This piece closes the blade end of a mower's motor, holds the front bearing and carries the motor from its front face, the datum. Behind it are a 22 × 7 mm bearing from 1 to 8 mm, then a 22 × 1 DIN 472 circlip, and a 53 mm stator stack from 17 mm on, whose winding fills a ring of 26.2 to 49.6 mm, notched round the M3 screws (6 mm at the stack, widening to 6.5 mm at the winding's end, with the corners beside them rounded to 2 mm), and ends 10 mm back; an 8 mm shaft and a 10.2 mm press tube pass through. A flange with a 25.2 mm hole sits on the face with four M4 screws on a 36 mm circle, reaching 7.1 mm in, and three M3 socket screws on a 49 mm circle have their heads seated 7 mm deep; the bearing brings 1,950 N sideways in a stone strike and 130 N forward (100 N of pull on the blade and 30 N from the spring that preloads the bearings), outdoors, 20,000 a year.

The bearing and the stack must share one axis, or the rotor touches the stator. I die-cast the cup in A380 and turn both seats in one holding: 21.98 mm for a press fit on the bearing, 53.02 mm for the stack.

The bearing rests against a 2 mm lip, which takes the 130 N forward, and a 23 mm groove holds the circlip. The hub is 26 mm across at its open end and at least 26.7 mm round the bearing, so 2.3 mm of wall or more backs the bearing in a strike. Ribs and screw bosses tie the hub to a 2.5 mm floor, with pockets between them to keep the casting even.

The bosses end 9 mm behind the face, 1 mm clear of the winding's space, and are tapped right through. A 25 mm pilot, 1 mm high, centres the flange. The M3 heads sink into notches that open to the side. The shaft hole is 10.5 mm, so the press tube passes. Inner walls have 2.5 degrees of draft and the outside 1 degree.

The model, in CadQuery:

```python
"""Front cup. z = 0 is its front face, and the motor lies toward -z, so depths behind the face are negative here."""

import math
import cadquery as cq

BODY_D = 56
FRONT_CUP_L = 25
CUP_EDGE_R = 2
CUP_FLOOR = 2.5
CUP_ROOM_D = 50.6
OUTER_DRAFT = 1
INNER_DRAFT = 2.5
CAST_STEP = 0.15  # where two parts of a die's core meet
CAST_R, POCKET_R, POCKET_FLOOR_R = 1, 1.4, 0.7  # inside corners
STOCK = 0.5  # on faces that are turned
LEAD_IN = 0.4  # chamfer of the turned seats
SPIGOT_PLAY = 0.02
PILOT_D, PILOT_H, PILOT_EDGE_R = 25, 1, 0.3
SHAFT_HOLE_D = 10.5
HUB_D = 26
HUB_RELIEF_D = 18  # clears the bearing's inner ring
HUB_RELIEF = 0.5
RIB_W = 2
MOUNT_PCD, MOUNT_COUNT, MOUNT_ANGLE = 36, 4, 45
MOUNT_D = 4
MOUNT_BOSS_D = 7.4
TIE_PCD, TIE_COUNT, TIE_ANGLE = 49, 3, 60
TIE_HOLE_D = 3.4
TIE_NOTCH_W, TIE_NOTCH_DEPTH, NOTCH_FLOOR_R = 6.8, 7, 0.6
TIE_BOSS_D, TIE_SEAT_D = 5.4, 10.2
BEARING_D = 22
BEARING_W = 7
SEAT_GRIP = 0.02
CLIP_GROOVE_D, CLIP_GROOVE_W, CLIP_EDGE = 23, 1.1, 1.5
STATOR_D = 53
STACK_FRONT = -17
FRONT_BEARING_Z = -1 - BEARING_W  # its rear face
FRONT_HUB_Z = FRONT_BEARING_Z - CLIP_GROOVE_W - CLIP_EDGE
BOSS_Z = -9  # the ends of the front cup's screw bosses, 1 clear of the winding


def tan(degrees):
    return math.tan(math.radians(degrees))


def section(points):
    """A half section (radius, z) to revolve about z."""
    return cq.Workplane("XZ").polyline(points).close()


def rounded(faces, radius):
    """The outlines of these faces, their inside corners rounded, ready to extrude."""
    wires = [face.outerWire().offset2D(-radius)[0].offset2D(radius)[0] for face in faces.vals()]
    return cq.Workplane().newObject(wires).toPending()


def drafted(outline, height, edge_r=0):
    """An outline drawn up with draft, its far edges rounded."""
    solid = outline.extrude(height, taper=INNER_DRAFT)
    if edge_r:
        solid = solid.faces(">Z").edges().fillet(edge_r)
    return solid


def tie_places(z, radius=TIE_PCD / 2):
    return cq.Workplane(origin=(0, 0, z)).polarArray(radius, TIE_ANGLE, 360, TIE_COUNT)


def mount_places(z, radius=MOUNT_PCD / 2):
    return cq.Workplane(origin=(0, 0, z)).polarArray(radius, MOUNT_ANGLE, 360, MOUNT_COUNT)


slope = tan(INNER_DRAFT)
lip = FRONT_BEARING_Z + BEARING_W
face_r = BODY_D / 2 - FRONT_CUP_L * tan(OUTER_DRAFT)


def pocket_outlines(z):
    """The pockets between hub, screw bosses and wall, as wide as their draft leaves them at z."""
    inset = (z - BOSS_Z) * slope
    low_d = CUP_ROOM_D - 2 * (BOSS_Z - STACK_FRONT) * slope - 4 * CAST_STEP
    boss_d = MOUNT_BOSS_D + 2 * inset
    gap = (  # between a rib and a tie screw's seat, too small to core
        cq.Workplane(origin=(0, 0, z))
        .moveTo(MOUNT_PCD / 2, 0)
        .rect(MOUNT_BOSS_D + 1, boss_d / 2, centered=False)
        .extrude(-1)
        .rotate((0, 0, 0), (0, 0, 1), MOUNT_ANGLE)
    )
    faces = (
        cq.Workplane(origin=(0, 0, z))
        .circle(low_d / 2 - inset)
        .circle(HUB_D / 2 + 2 * CAST_STEP + inset)
        .extrude(-1)
        .rotate((0, 0, 0), (0, 0, 1), MOUNT_ANGLE)
        .cut(mount_places(z, (MOUNT_PCD - MOUNT_BOSS_D) / 2).slot2D(MOUNT_BOSS_D + boss_d, boss_d).extrude(-1))
        .cut(mount_places(z).rect(MOUNT_BOSS_D + 1, RIB_W + 2 * inset, centered=(False, True)).extrude(-1))
        .cut(tie_places(z).circle(TIE_SEAT_D / 2 + inset).extrude(-1))
        .cut(gap)
        .cut(gap.mirror("XZ"))
        .faces(">Z")
        .vals()
    )
    faces.sort(key=lambda face: face.Center().x + 2 * face.Center().y)
    smooth = math.hypot(MOUNT_PCD / 2, boss_d / 2)  # where a boss's flank runs into its round end
    outlines = []
    for face in faces:
        corners = [v for v in face.Vertices() if abs(math.hypot(v.X, v.Y) - smooth) > 0.01]
        outlines.append(cq.Wire.assembleEdges(face.fillet2D(POCKET_R - inset, corners).Edges()))
    return outlines


# outside
cup = (
    section([(0, 0), (face_r, 0), (BODY_D / 2, -FRONT_CUP_L), (0, -FRONT_CUP_L)])
    .revolve()
    .edges(">Z")
    .fillet(CUP_EDGE_R)
)
pilot = (
    section([(0, 0), (PILOT_D / 2, 0), (PILOT_D / 2 - PILOT_H * slope, PILOT_H), (0, PILOT_H)])
    .revolve()
    .edges(">Z")
    .fillet(PILOT_EDGE_R)
)
cup = cup.union(pilot)

# the cup's hollow, with the bosses of the tie screws standing in from its wall
room_z = STACK_FRONT - STOCK
room = (
    cq.Workplane(origin=(0, 0, room_z))
    .circle(CUP_ROOM_D / 2)
    .extrude(-1)
    .rotate((0, 0, 0), (0, 0, 1), TIE_ANGLE)
    .cut(tie_places(room_z).circle(TIE_BOSS_D / 2).extrude(-1))
)
cup = cup.cut(drafted(rounded(room.faces(">Z"), 2 * CAST_R), BOSS_Z - room_z))

# the seat of the stack
seat = (STATOR_D + SPIGOT_PLAY) / 2
cup = cup.cut(
    section([
        (0, STACK_FRONT),
        (seat, STACK_FRONT),
        (seat, -FRONT_CUP_L + LEAD_IN),
        (seat + LEAD_IN, -FRONT_CUP_L),
        (0, -FRONT_CUP_L),
    ]).revolve()
)

# bearing hub
cup = cup.union(
    section([
        (0, FRONT_HUB_Z),
        (HUB_D / 2, FRONT_HUB_Z),
        (HUB_D / 2 + (BOSS_Z - FRONT_HUB_Z) * slope, BOSS_Z),
        (0, BOSS_Z),
    ]).revolve()
)

# pockets between hub, screw bosses and wall
for outline, floor in zip(pocket_outlines(BOSS_Z), pocket_outlines(-CUP_FLOOR)):
    pocket = cq.Workplane(obj=cq.Solid.makeLoft([outline, floor], True))
    cup = cup.cut(pocket.faces(">Z").edges().fillet(POCKET_FLOOR_R))

# the front bearing's bore from the hub's end to the lip, 22 N7 for a 608 bearing, then the relief and the shaft's hole
bore = (BEARING_D - SEAT_GRIP) / 2
cup = cup.cut(
    section([
        (0, FRONT_HUB_Z),
        (bore + LEAD_IN, FRONT_HUB_Z),
        (bore, FRONT_HUB_Z + LEAD_IN),
        (bore, lip),
        (HUB_RELIEF_D / 2 - 0.1, lip),
        (HUB_RELIEF_D / 2 - 0.2, lip + HUB_RELIEF),
        (SHAFT_HOLE_D / 2 + 0.1, lip + HUB_RELIEF),
        (SHAFT_HOLE_D / 2, PILOT_H),
        (0, PILOT_H),
    ]).revolve()
)
cup = cup.cut(
    cq.Workplane(origin=(0, 0, FRONT_BEARING_Z - CLIP_GROOVE_W)).circle(CLIP_GROOVE_D / 2).extrude(CLIP_GROOVE_W)
)  # DIN 472 groove

# for the tie screws' heads
notch_w = TIE_NOTCH_W + 2 * TIE_NOTCH_DEPTH * slope
notches = tie_places(0, (TIE_PCD + TIE_NOTCH_W) / 2).slot2D(TIE_NOTCH_W + notch_w, notch_w)
cup = cup.cut(drafted(notches, TIE_NOTCH_DEPTH, NOTCH_FLOOR_R).mirror("XY"))

cup = cup.cut(mount_places(0).circle(MOUNT_D / 2).extrude(BOSS_Z - 1))  # M4
cup = cup.cut(tie_places(0).circle(TIE_HOLE_D / 2).extrude(STACK_FRONT - 1))

result = cup
```
